A suction tool hangs from a steel shelf that stands out from a robot's flange plate. The shelf needs bracing from below. Datum: the plate's front face (x 0) at the flange axis (z 0).
- Plate: S235, 220 mm square, 15 thick.
- Shelf: S235, 15 thick, 190 wide, underside at z 85, reaching to x 235. It is already welded to the plate, with a bead in the inner corner.
- Two 60 mm square tubes hang under the shelf from x 25, their inner faces 35 mm to either side of the middle.
- Flange screws: heads 16 mm across, the nearest 31 mm from the middle. A key must reach them.
- Load: the tool bends the shelf down with up to 1,000 N m at the plate.
- Nothing may hang below the plate.
- 400 a year.

Left alone, the 190 × 15 mm shelf would see 1,000 N m on 7,125 mm³, or 140 MPa, right at its weld. That is too much for a joint that is loaded with every blank.

One upright web in the middle cures it. It is 15 mm S235, like its neighbours, laser-cut and welded to both. Its edge on the plate is 165 mm long and alone offers 68,000 mm³, which brings the stress down to about 15 MPa. It runs from z −95, inside the plate's edge, and reaches x 220 under the shelf.

The lower edge slopes from 25 mm wide at the bottom to 25 mm high at the tip, as the bending fades outwards. The inner corner is cut off by 15 mm to pass over the existing bead. The web leaves 27 mm to each tube and 15 mm to the nearest screw heads.

The part in OpenSCAD (millimetres):

```openscad
// Adapter gusset, drawn flat: x counts from the plate's back, so that the plate's front face is at x 15; y is the height from the flange axis, z the thickness.

$fn = 96;

adapter_square = 220;
adapter_thick = 15;
adapter_reach = 250;
boom_top = adapter_square / 2 - 10 - adapter_thick;

linear_extrude(adapter_thick)
    polygon([
        [adapter_thick, -95],
        [adapter_thick + 25, -95],
        [adapter_reach - 15, boom_top - 25],
        [adapter_reach - 15, boom_top],
        [adapter_thick + 15, boom_top],
        [adapter_thick, boom_top - 15]
    ]);
```
